A razor's blade holder turns on this part, inside a handle of two wooden scales. Heights in mm are from the floor of the seat for its head.

- The seat is 5.2 across and 2.2 deep; nothing may stand out of it.
- The bores along the way are 3.1 in the scales, 3.15 in the steel plates and 3.2 in the washers.
- The opposite scale has a screw seat at 8.7. There a spring washer, 0.5 high when loaded, and an M2 x 5 pan screw pull against this part.
- The screw must squeeze the whole stack, also after some wear, with 50 N.
- Up to 30 N acts sideways.
- A barber resets the screw with ordinary screwdrivers, so this part must be held from its own side.
- Wet surroundings; steel turns on it.
- Quantity: 50,000 a year.

The screw has to squeeze the wood and washers, so the post must never reach the screw's seat. It is 8 mm long and ends 0.7 mm below that seat, which is the room for wear.

At 3 mm diameter it runs freely in all the bores. The screw reaches down to 4.2 mm, so 3.8 mm of its thread engages. The M2 thread is 5 mm deep, 1.2 mm more than the screw needs, and the 1.6 mm drilling goes 6 mm deep to give the tap room. Outside the thread 0.5 mm of wall is left, or 3.9 mm², so 50 N gives 13 MPa.

The head is 5 mm across and 1.6 mm high, and lies 0.6 mm below the wood. A slot 0.6 mm wide and 0.7 mm deep takes a screwdriver.

Brass doesn't rust and runs well against steel. The blank is cold headed and slotted, then drilled and tapped. A 0.2 mm chamfer leads it through the stack.

CAD program (OpenSCAD, mm):

```openscad
// Pivot post, drawn head up: z = 0 is the floor of its seat, and the brief's heights run down from there.

$fn = 96;

PIVOT_D = 3;
POST_L = 8;  // shorter than the stack, so that the screw squeezes it
POST_LEAD = 0.2;
POST_HEAD_D = 5;
POST_HEAD_H = 1.6;
POST_SLOT_W = 0.6;
POST_SLOT_H = 0.7;
THREAD_L = 5;
THREAD_MOUTH = 2.2;
TAP_DRILL = 1.6;
TAP_DRILL_L = 6;
SCREW_D = 2;
HEAD_ROUND = 0.2;

eps = 0.01;

// A flat head above z = 0 and a shank below it, with a lead chamfer at its end.
module headed(head_d, head_h, shank_d, shank_l, lead) {
    rotate_extrude()
        polygon(concat(
            [
                [0, -shank_l],
                [shank_d / 2 - lead, -shank_l],
                [shank_d / 2, -shank_l + lead],
                [shank_d / 2, 0],
                [head_d / 2, 0]
            ],
            [for (i = [0:12]) let (a = i * 90 / 12)
                [head_d / 2 - HEAD_ROUND + HEAD_ROUND * cos(a),
                 head_h - HEAD_ROUND + HEAD_ROUND * sin(a)]],
            [[0, head_h]]
        ));
}

module post() {
    difference() {
        headed(POST_HEAD_D, POST_HEAD_H, PIVOT_D, POST_L, POST_LEAD);

        // screwdriver slot
        translate([-(POST_HEAD_D + 1) / 2, -POST_SLOT_W / 2, POST_HEAD_H - POST_SLOT_H])
            cube([POST_HEAD_D + 1, POST_SLOT_W, POST_SLOT_H + eps]);

        // thread, its countersunk mouth and the tap drill
        translate([0, 0, -POST_L - eps]) {
            cylinder(d = SCREW_D, h = THREAD_L + eps);
            cylinder(r1 = THREAD_MOUTH / 2 + eps, r2 = 0, h = THREAD_MOUTH / 2 + eps);
            cylinder(d = TAP_DRILL, h = TAP_DRILL_L + eps);
        }
    }
}

post();
```
